Heights are from the rim of the tube that this cap closes.
- Job: carry a rubber stopper on and off by gloved hand, and shield its wet end.
- Tube: 12.5 mm outside. Its rim, flat from 11.5 to 12.1 mm diameter, stops the cap.
- Stopper: plug 11.3 mm across; plain head 13.5 mm across, lying from 0.9 to 3.9 mm. It goes in from above.
- Snap ring over the head, 3.9 to 5.4 mm: 13.8 mm across, its edges ramped to 13.2 mm at 40 degrees from the axis.
- The seal lets go after about 7 mm of lift.
- Neighbouring caps stand at a 17 mm pitch; the needle holder's bore is 18 mm.
- Loads: 26 N pull, 40 N push, 150 N mm twist; the ring pushes up with as much as 110 N in capping.
- Sterilised at 25 kGy; 50 million a year.

Everything hangs on one inner shoulder, 0.9 mm thick with an 11.2 mm opening. Its top lifts the stopper's head with 1.15 mm of overlap a side, and its underside lands on the rim.

Above it, a lip 0.3 mm deep holds the ring. I injection mould the cap in HDPE because that lip must stretch 0.6 / 13.2 = 4.5% to strip off its core, and its 40 degree ramp helps it out. I estimate release at 150 N at the worst sizes, not far above 110 N, so the snap needs testing.

Sixteen splines reach in to 12.7 mm and bite 0.4 mm into the head to carry the twist. Pointed tops let the stopper enter at any angle.

The skirt hangs 8.2 mm below the rim, so 1.2 mm still covers it at 7 mm of lift.

Outside, a 16.8 mm bead is the widest place, under the pitch and 0.6 mm a side clear of the holder. Four fields of twelve ribs, 0.2 mm high, run along the draw.

The model, in build123d:

```python
"""Cap. Its origin lies in the plane of its lower edge, 8.2 below the tube's rim."""

from math import radians, tan
from build123d import *

TUBE_LENGTH = 100
CAP_HEIGHT = 14.2
CAP_TOP_D = 15.4
CAP_DRAFT = 1.3
CAP_EDGE_R = 0.8
BEAD_D = 16.8
BEAD_R = 0.7
BEAD_ARC = 35
BEAD_HEIGHT = 1.8
RIB_FIELDS = 4
RIBS_A_FIELD = 12
RIB_PITCH = 6
RIB_HEIGHT = 0.2
RIB_R = 0.4
TOP_BAND = 2.2
RIB_END_R = 0.3
ARCH_R = 1.3
ARCH_Z = 1.5
SKIRT_BORE = 13.6
SKIRT_LEAD = 0.5
INSIDE_DRAFT = 1
SHOULDER_BORE = 11.2  # grips and centres the root of the plug
SHOULDER_HEIGHT = 0.9
POCKET_D = 13.8
LIP_BORE = 13.2
LIP_HEIGHT = 0.6
LIP_LEAD = 0.2
LIP_RAMP = 40  # from the axis, so that the lip strips off its core
INSIDE_R = 0.3
SPLINES = 16  # they bite into the stopper's plain head and carry a twist of the cap
SPLINE_BORE = 12.7
SPLINE_HEIGHT = 2.9
SPLINE_POINT = 1  # leads the head in at any angle
RAMP_HEIGHT = (POCKET_D - LIP_BORE) / 2 / tan(radians(LIP_RAMP))
RING_THICKNESS = 1.5
HEAD_HEIGHT = 3.2
HEAD_SQUEEZE = 0.2  # between the ring and the cap's shoulder
HEAD_Z = TUBE_LENGTH + SHOULDER_HEIGHT
RING_Z = HEAD_Z + HEAD_HEIGHT - HEAD_SQUEEZE
OVERALL = RING_Z + RING_THICKNESS + LIP_HEIGHT
CAP_Z = OVERALL - CAP_HEIGHT
SKIRT_DEPTH = TUBE_LENGTH - CAP_Z
SHOULDER_Z = HEAD_Z - CAP_Z


def cap_r(z):
    """Radius of the cap's cone, under the ribs, at z above its lower edge."""
    return CAP_TOP_D / 2 + tan(radians(CAP_DRAFT)) * (CAP_HEIGHT - z)


def corners(sketch, *points):
    """The corners of a sketch that lie nearest the given points."""
    return [sketch.vertices().sort_by_distance((*point, 0))[0] for point in points]


def make_rib():
    """One rounded grip rib on the cap's +X side, rising out of the bead."""
    length = CAP_HEIGHT - TOP_BAND - BEAD_R
    with BuildPart() as rib:
        Cylinder(RIB_R, length, align=(Align.CENTER, Align.CENTER, Align.MIN))
        fillet(rib.edges().sort_by(Axis.Z)[-1], RIB_END_R)
    return Location((cap_r(BEAD_R) + RIB_HEIGHT - RIB_R, 0, BEAD_R), (0, -CAP_DRAFT, 0)) * rib.part


def make_arch():
    """The arched pad on the cap's -Y side, as high as the ribs and curved like the wall."""
    with BuildPart() as arch:
        with BuildSketch(Plane.XZ):
            with BuildLine():
                bow = CenterArc((0, ARCH_Z), ARCH_R, 0, 180)
                Polyline(bow @ 1, (-ARCH_R, BEAD_R), (ARCH_R, BEAD_R), bow @ 0)
            make_face()
        extrude(amount=BEAD_D / 2)
        with BuildSketch(Plane.XZ):
            Polygon(*[(cap_r(z) + side * RIB_HEIGHT, z) for side, z in ((-1, 0), (1, 0), (1, CAP_HEIGHT), (-1, CAP_HEIGHT))], align=None)
        revolve(axis=Axis.Z, mode=Mode.INTERSECT)
    return arch.part


def make_spline():
    """One pointed spline on the cap's +X side, standing on the shoulder, half sunk in the pocket's wall."""
    r = (POCKET_D - SPLINE_BORE) / 2
    shank = SPLINE_HEIGHT - SPLINE_POINT
    with BuildPart() as spline:
        with BuildSketch(Plane.XZ):
            Polygon((0, 0), (r, 0), (r - shank * tan(radians(INSIDE_DRAFT)), shank), (0, SPLINE_HEIGHT), align=None)
        revolve(axis=Axis.Z)
    return Location((POCKET_D / 2, 0, SHOULDER_Z)) * spline.part


draft = tan(radians(INSIDE_DRAFT))
lip_z = CAP_HEIGHT - LIP_HEIGHT
root_z = lip_z - RAMP_HEIGHT
top_edge = (CAP_TOP_D / 2, CAP_HEIGHT)
ramp = [(LIP_BORE / 2, lip_z), (POCKET_D / 2, root_z)]
shoulder = [(POCKET_D / 2 - draft * (root_z - SHOULDER_Z), SHOULDER_Z), (SHOULDER_BORE / 2, SHOULDER_Z)]
skirt_top = (SKIRT_BORE / 2 - draft * SKIRT_DEPTH, SKIRT_DEPTH)
rib, arch, spline = make_rib(), make_arch(), make_spline()
with BuildPart() as cap:
    with BuildSketch(Plane.XZ) as section:
        with BuildLine():
            under = TangentArc((BEAD_D / 2 - BEAD_R, 0), (BEAD_D / 2, BEAD_R), tangent=(1, 0))
            over = JernArc(under @ 1, (0, 1), BEAD_R, BEAD_ARC)
            flare = Line(over @ 1, (cap_r(BEAD_HEIGHT), BEAD_HEIGHT))
            Polyline(
                flare @ 1,
                top_edge,
                (LIP_BORE / 2 + LIP_LEAD, CAP_HEIGHT),  # lip: the ring snaps under it
                (LIP_BORE / 2, CAP_HEIGHT - LIP_LEAD),
                *ramp,
                *shoulder,  # its top lifts the stopper's head, its underside lands on the tube's rim
                (SHOULDER_BORE / 2, SKIRT_DEPTH),
                skirt_top,  # skirt: shields the rim as the plug comes out
                (SKIRT_BORE / 2, SKIRT_LEAD),
                (SKIRT_BORE / 2 + SKIRT_LEAD, 0),
                under @ 0,
            )
        make_face()
        fillet(corners(section, top_edge), CAP_EDGE_R)
        fillet(corners(section, *ramp, *shoulder, skirt_top), INSIDE_R)
    revolve(axis=Axis.Z)

    # Fields of grip ribs with plain flats between them
    span = (RIBS_A_FIELD - 1) * RIB_PITCH
    first = (360 / RIB_FIELDS - span) / 2
    with PolarLocations(0, RIB_FIELDS):
        with PolarLocations(0, RIBS_A_FIELD, first, span, endpoint=True):
            add(rib)

    # Arched pad at the foot of the front flat, above the gate
    add(arch)

    with PolarLocations(0, SPLINES):
        add(spline)

result = cap.part
```
